- Upper half of the guard round a flying toy ball, 31 g in all. Datum: ball centre, z up.
- Lower half: meets it at z = 0, with seven sockets, 2.25 mm wide and 0.6 mm deep, at 45.25 mm radius, 51.4° apart. A 1.2 x 5 thread-forming screw comes up through each, its head seated at z = −1.6.
- Axle: 1.47 mm, fixed, to be gripped from z = 42 to 46. A 4 mm thrust washer runs against z = 42.
- Spinning core inside: 40 mm radius near the equator, flat top at z = 41, with a button guide 4.6 mm wide up to z = 42.4. Its button, 2.4 mm wide at 6.5 mm radius, rises to z = 45.4.
- A charge plug's grip, 8.5 mm radially by 10.6 mm across, must pass, centred at 6.8 mm radius. So must a fingertip's pad.
- No 12 mm ball may enter. Air must pass freely.
- Falls of 1.5 m; 20 N at the plug, shared with the other pole.
- Outside within 105 mm diameter. 200,000 a year.

The guard must be light, open to air and able to bend in a fall, so it is PP, moulded in one draw along the pole. Core and cavity meet in every opening; in the lattice the sides lean 1° each way from that line.

The sphere is 95 mm. Meridian ribs are 1.5 mm wide and 1.1 mm deep. Most cross ribs are round, 1.3 mm, and staggered from column to column. The openings between them stay under 10 mm high.

At the pole a 7 mm hub hangs on three spokes. The fourth is left out, the ring is drawn out by 2.4 mm and the hub has a flat. This gate runs from 2.3 to 12.8 mm radius and clears the plug's grip by 0.25 mm. The spokes thin to about 1.1 mm over the button's circle and deepen toward hub and ring for the plug's force.

The axle's seat is 1.39 mm, with six flutes, so that narrow ribs yield instead of the boss. Seven posts with spigots hold 0.95 mm pilots for the screws.

The model, in build123d:

```python
"""Upper cage."""

import functools
import math
from build123d import *

draft = 1
least_draft = 0.8
press_tight = 0.08  # metal pressed into PP
ball_r = 47.5
rib_depth = 1.1
inner_r = ball_r - rib_depth
cross_rib_d = 1.3
meridian_w = 1.5
band_h = 4.9  # each half
band_bore = (46.45, 46.35)  # radius at the seam and at the band's edge
seam = 0.15
column_pairs = 7
column_pitch = 180 / column_pairs
first_column = -90
latitudes = [13.4, 18, 25, 31, 38, 44, 51, 57.5, 64.5, 70]
half_angles = [12.4, 12.4, 12.4, 14, 13, 15, 13, 16.5, 13, 18]
ring_half_angle = 14
low_rib_r = 46.05  # the thin lowest cross rib lies inside the band, where the core can shut off
pole_ring_r = (10.4, 11.8)
spokes, spoke_w, pole_hub_d, window_corner = 4, 2.4, 7, 1.2
gate_stretch, gate_flat = 2.4, 2.3
boss_d, boss_z, boss_depth = 4, 42, 4
upper_soffit = [(1, 43.4), (4.8, 46.1), (8.1, 45.7), (10, 43.9), (15, 42.9)]
post_r = 45.25
post_angle = first_column + half_angles[0]
upper_post_d = 2.8
post_h = 20
spigot_d, spigot_h = 2.1, 0.6
cage_screw_z = -1.6
screw_length = 5
pilot_d = 0.95
tip_room = 0.6
bush_bore = 1.5
bush_play = 0.03
axle_d = bush_bore - bush_play
axle_seat_d, axle_flutes, axle_flute_d = axle_d - press_tight, 6, 0.4
ON_FLOOR = (Align.CENTER, Align.CENTER, Align.MIN)


def polar(r, angle):
    return r * math.cos(math.radians(angle)), r * math.sin(math.radians(angle))


def lean(height, angle=least_draft):
    """How far a drafted wall of that height leans."""
    return height * math.tan(math.radians(angle))


def between(table, x):
    """The value at x on the straight lines through a table of (x, value)."""
    table = sorted(table)
    for (x0, v0), (x1, v1) in zip(table, table[1:]):
        if x <= x1:
            return v0 + (v1 - v0) * max(x - x0, 0) / (x1 - x0)
    return table[-1][1]


def turned(*points):
    """A body of revolution about Z, from the corners (radius, height) of its section."""
    with BuildPart() as body:
        with BuildSketch(Plane.XZ):
            Polygon(*points, align=None)
        revolve(axis=Axis.Z)
    return body.part


def pin(d, z0, z1, taper=0.0, mouth=0.0):
    """A round pin or hole from z0 to z1. It widens by the angle taper, and has a lead-in at z0."""
    way = math.copysign(1, z1 - z0)
    start = [(d / 2 + mouth, z0), (d / 2, z0 + way * mouth)] if mouth else [(d / 2, z0)]
    return turned((0, z0), *start, (d / 2 + lean(abs(z1 - z0), taper), z1), (0, z1))


def low_rib(past=0.0):
    """The lowest cross rib's section in (radius, height): lower inner, lower outer, upper outer and upper inner corner."""
    half = math.degrees(rib_depth / 2 / ball_r)
    low, high = latitudes[0] - half, latitudes[0] + half
    outer = low_rib_r / polar(1, low)[0]
    return [polar(inner_r - past, low), polar(outer, low), polar(outer, high), polar(inner_r - past, high)]


def rib_parting(latitude):
    """Where the tool parts on a cross rib: its outermost and innermost point in (radius, height)."""
    if latitude == latitudes[0]:
        return low_rib()[1::2]
    r, z = polar(ball_r - rib_depth / 2, latitude)
    return [(r + way * (cross_rib_d / 2 + 0.12), z) for way in (1, -1)]


def shut_off(kind):
    """The line on which core and cavity meet in a column: from the band, through each cross rib, to the pole ring."""
    ribs = [point for latitude in latitudes[kind::2] for point in rib_parting(latitude)]
    ring = pole_ring_r[1] - 0.3
    return [(band_bore[1], band_h), *ribs, (ring, math.sqrt((ball_r - rib_depth / 2) ** 2 - ring ** 2))]


def column_side(kind, widths):
    """One side of a column in plan. widths: (radius, width) of the meridian rib there."""
    nodes = [polar(ball_r - rib_depth / 2, latitude)[0] for latitude in latitudes]
    zigzag = [*zip(nodes, half_angles), (pole_ring_r[1], ring_half_angle)]
    radii = {ball_r + 3, pole_ring_r[0], *nodes[1 - kind::2][1:], *(r for r, z in shut_off(kind)), *(r for r, w in widths[1:])}
    side = []
    for r in sorted(radii, reverse=True):
        angle = column_pitch - between(zigzag, r) if kind else between(zigzag, r)
        side.append(polar(r, angle - math.degrees(between(widths, r) / 2 / r)))
    return side


def column_openings(kind, post_d):
    """The openings of one column, which lies along X. A post stands on its left (first kind) or right (second kind)."""
    swell = post_d + 0.35
    plain = [(0, meridian_w), (pole_ring_r[0], meridian_w)]
    post = [(0, meridian_w), (post_r - 0.6 * swell, meridian_w), (post_r - 0.22 * swell, swell)]
    left, right = (column_side(kind, widths) for widths in ((plain, post) if kind else (post, plain)))
    outline = [(x, -y) for x, y in right] + left[::-1]
    with BuildPart() as openings:
        for way in (1, -1):  # two cuts that lean opposite ways and cross at the shut-off: draft for cavity and core
            with BuildSketch():
                Polygon(*[(x, y - way * lean(between(shut_off(kind), math.hypot(x, y)), draft)) for x, y in outline], align=None)
            extrude(amount=ball_r + 2, dir=(0, way * lean(1, draft), 1))
        with BuildSketch(Plane.XZ):
            Circle(ball_r + 0.5)
            Circle(inner_r - 3, mode=Mode.SUBTRACT)
            with Locations((pole_ring_r[1] - 0.5, band_h)):
                Rectangle(ball_r, ball_r, align=Align.MIN, mode=Mode.INTERSECT)
            if kind == 0:
                Polygon(*low_rib(past=4), align=None, mode=Mode.SUBTRACT)
            with Locations(*[Rot(0, 0, latitude) * Pos(ball_r - rib_depth / 2, 0) for latitude in latitudes[2 - kind::2]]):
                Circle(cross_rib_d / 2, mode=Mode.SUBTRACT)
        revolve(axis=Axis.Z, mode=Mode.INTERSECT)
    return openings.part


def posts(z=0.0):
    return [Rot(0, 0, post_angle + 2 * column_pitch * k) * Pos(post_r, 0, z) for k in range(column_pairs)]


def pole_outline(r, gate):
    """An edge of the pole ring in plan: a circle, or drawn out toward +Y for the gate."""
    with BuildSketch() as outline:
        if gate:
            SlotCenterPoint((0, gate_stretch / 2), (0, gate_stretch), 2 * r)
        else:
            Circle(r)
    return outline.sketch


def pole_windows(gate):
    with BuildSketch() as windows:
        add(pole_outline(pole_ring_r[0], gate))
        Circle(pole_hub_d / 2, mode=Mode.SUBTRACT)
        if gate:
            with Locations((0, gate_flat)):
                Rectangle(pole_hub_d, pole_hub_d, align=(Align.CENTER, Align.MIN))
        with PolarLocations(pole_ring_r[1] / 2, spokes - gate, start_angle=180, angular_range=360 * (spokes - gate) / spokes):
            Rectangle(pole_ring_r[1], spoke_w, mode=Mode.SUBTRACT)
        fillet([corner for corner in windows.vertices() if min(abs(abs(v) - spoke_w / 2) for v in (corner.X, corner.Y)) < 1e-6], window_corner)
    return windows.sketch


def axle_seat():
    """The blind hole in a pole's boss. Flutes leave crush ribs, which yield so that the boss need not."""
    with BuildPart() as seat:
        add(pin(axle_seat_d, boss_z, boss_z + boss_depth, mouth=0.3))
        with Locations((0, 0, boss_z)), PolarLocations(axle_seat_d / 2, axle_flutes):
            Cylinder(axle_flute_d / 2, boss_depth, align=ON_FLOOR)
    return seat.part


def cage_dome(post_d, soffit, gate):
    """A cage half with its pole upward: band, lattice, posts, spoked pole and axle boss."""
    seam_latitude = math.degrees(seam / ball_r)
    with BuildPart() as pole:
        extrude(Pos(0, 0, boss_z - 4) * pole_outline(pole_ring_r[1], gate), amount=ball_r)
    with BuildPart() as room:
        with BuildSketch(Plane.XZ):
            with BuildLine():
                vault = CenterArc((0, 0), inner_r, 12, 78)
                Polyline(vault @ 1, (0, 0), (band_bore[0], 0), (band_bore[1], band_h + 0.4), vault @ 0)
            make_face()
        revolve(axis=Axis.Z)
        with Locations(*posts()):
            add(pin(post_d, 0, post_h, least_draft), mode=Mode.SUBTRACT)
        add(pole.part & turned((0, soffit[0][1]), *soffit, (soffit[-1][0], ball_r), (0, ball_r)), mode=Mode.SUBTRACT)
        add(pin(boss_d, boss_z, ball_r, draft), mode=Mode.SUBTRACT)
    with BuildPart() as lattice:
        for kind in (0, 1):
            openings = column_openings(kind, post_d)
            with PolarLocations(0, column_pairs, start_angle=first_column + kind * column_pitch):
                add(openings)
        add(pole.part, mode=Mode.SUBTRACT)
    with BuildPart() as dome:
        with BuildSketch(Plane.XZ):
            with BuildLine():
                outside = CenterArc((0, 0), ball_r, seam_latitude, 90 - seam_latitude)
                Polyline(outside @ 1, (0, 0), (ball_r - seam, 0), outside @ 0)
            make_face()
        revolve(axis=Axis.Z)
        add(room.part, mode=Mode.SUBTRACT)
        add(axle_seat(), mode=Mode.SUBTRACT)
        extrude(Pos(0, 0, boss_z) * pole_windows(gate), amount=ball_r - boss_z, dir=(0, 0, 1), mode=Mode.SUBTRACT)
        add(lattice.part, mode=Mode.SUBTRACT)
    return dome.part


@functools.cache
def make_upper_cage():
    with BuildPart() as cage:
        add(cage_dome(upper_post_d, upper_soffit, gate=True))
        with Locations(*posts()):
            add(pin(spigot_d, 0, -spigot_h, -10))
            add(pin(pilot_d, -spigot_h, cage_screw_z + screw_length + tip_room, mouth=0.1), mode=Mode.SUBTRACT)
    return cage.part


result = make_upper_cage()
```
